In an electric cylinder, this key stops the piston from turning while it travels. It lies in a bed 10.2 mm wide, whose ceiling is 32.3 mm above the axis, and M5 x 12 screws come down through 5.2 mm of barrel wall at 30, 80, 130, 180 and 230 mm from the key's front end; grease is also put in through the last of these places. A bronze block with a 10 mm groove slides on it between 1 and 245 mm at 100 mm/s; the groove's floor is 24 mm and its top edge 29.5 mm above the axis, its flanks bear over 24 mm of length, and it passes on up to 21 N m. There is room from 2 mm ahead of the front end to 257 mm behind it, and 400 are needed a year.

Straight, hard-wearing flanks are what matters, so I start from bright C45 key steel, saw it, mill the ends and grind both flanks. At 9.94 mm wide it has 0.06 mm of play in the groove.

The height is 8 mm. That puts the underside 24.3 mm above the axis, 0.3 mm clear of the groove's floor, and leaves 5.2 mm of flank in contact. At a mean radius of 26.9 mm, 21 N m gives 780 N, or 780/(24 × 5.2) = 6.3 MPa.

The length is 250 mm, so the block stays on the key at both ends of its travel. Five M5 threads go right through, which lets grease pass at the last one. The screws reach 12 − 5.2 = 6.8 mm in and stop short of the underside. The four upright corners have 1 mm chamfers, which lead the block on.

CAD program (build123d, mm):

```python
"""Guide key.

x runs back from its front end, and z up from its underside, which lies 24.3 mm above the axis.
KEY_AT and KEY_SCREWS_AT are measured from the barrel's front end, 7 mm ahead of the key's.
"""

from build123d import *

KEY_M = 5
KEY_SCREW_FIRST = 37
KEY_SCREW_STEP = 50
KEY_SCREW_COUNT = 5
KEY_W, KEY_PLAY, KEY_H, KEY_L, KEY_AT, KEY_LEAD_IN = 10, 0.06, 8, 250, 7, 1
KEY_SCREWS_AT = [KEY_SCREW_FIRST + k * KEY_SCREW_STEP for k in range(KEY_SCREW_COUNT)]


def disc(d, z0, z1, at=((0, 0),), mode=Mode.ADD):
    with Locations(*[(x, y, (z0 + z1) / 2) for x, y in at]):
        Cylinder(d / 2, abs(z1 - z0), mode=mode)


def bore(d, z0, z1, at=((0, 0),)):
    disc(d, z0, z1, at, Mode.SUBTRACT)


KEY_HOLES = [(z - KEY_AT, 0) for z in KEY_SCREWS_AT]

with BuildPart() as key:
    Box(KEY_L, KEY_W - KEY_PLAY, KEY_H, align=(Align.MIN, Align.CENTER, Align.MIN))
    chamfer(key.edges().filter_by(Axis.Z), KEY_LEAD_IN)
    bore(KEY_M, 0, KEY_H, KEY_HOLES)

result = key.part
```
